Please design the low fixed panel below the hood's lift-up window. It closes the front and is the sill on which the window comes to rest.

Datum: the panel's outer face and its bottom edge. Two upright ribs stand 1,045 mm apart, and the panel is welded between them; they begin 40 mm above the bottom edge. The top surface is 185 mm up. Two rubber bumpers, 10 mm across, are glued to it, with their centres 11 mm behind the outer face and 700 mm apart. The table's front edge is 30 mm behind the outer face, from 10 mm up.

Operators lean on the sill, with 100 N pushing inward at mid-span. They also rest their forearms on the edge, so nothing sharp. Painted; 20 a year.

A flat sheet would close the gap but not take the push. At 2 mm thick and 185 mm high its second moment is only 123 mm⁴, and 100 N at mid-span would bend it by some 90 mm.

So the panel is a shallow channel in 2 mm DC01 steel: 185 mm high, with an 18 mm lip turned back at top and bottom. That raises the second moment to about 5,900 mm⁴. Taken as simply supported, the moment is 100 × 1,045/4 = 26 N m; over 376 mm³ this is 70 MPa and 2 mm of bend. A push at the top edge also twists it; that is to be tested.

The top lip is also the bumpers' seat. They cover 6 to 16 mm from the outer face, between the bend and the lip's edge. Both lips stop 12 mm short of the table. The bend gives forearms a 4 mm outside radius. They also reach the top lip's back edge, which is a cut one. So the blank is laser-cut, brushed along all its edges to a radius of 0.3 mm, and then bent twice.

The model, in FreeCAD:

```python
"""Front panel. The origin is the middle of the space under the hood, not the brief's datum:
the outer face lies at y = -600 and the bottom edge at z = -425; x runs along the panel from its middle."""

import FreeCAD as App
import Part
from FreeCAD import Vector

DEPTH = 1200
SHEET = 2
FRAME_Z = 690
ROOF_Z = 1540
MIDDLE = (-570, 475)  # between the ribs
SILL_Z = 875
LIP = 18

length = MIDDLE[1] - MIDDLE[0]
middle_z = (FRAME_Z + ROOF_Z) / 2
x0 = -length / 2
y0 = -DEPTH / 2
z0 = FRAME_Z - middle_z
z1 = SILL_Z - middle_z


def bends(shape, y):
    """The edges along the panel at the given y."""
    return [e for e in shape.Edges
            if abs(e.CenterOfMass.x) < 0.01 and abs(e.CenterOfMass.y - y) < 0.01]


profile = Part.makePolygon([
    Vector(x0, y0 + LIP, z0),
    Vector(x0, y0, z0),
    Vector(x0, y0, z1),
    Vector(x0, y0 + LIP, z1),
    Vector(x0, y0 + LIP, z1 - SHEET),
    Vector(x0, y0 + SHEET, z1 - SHEET),
    Vector(x0, y0 + SHEET, z0 + SHEET),
    Vector(x0, y0 + LIP, z0 + SHEET),
    Vector(x0, y0 + LIP, z0),
])
piece = Part.Face(profile).extrude(Vector(length, 0, 0))

# Sheet bent to an inside radius of one thickness
piece = piece.makeFillet(2 * SHEET, bends(piece, y0))
piece = piece.makeFillet(SHEET, bends(piece, y0 + SHEET))

result = piece
Part.show(result)
```
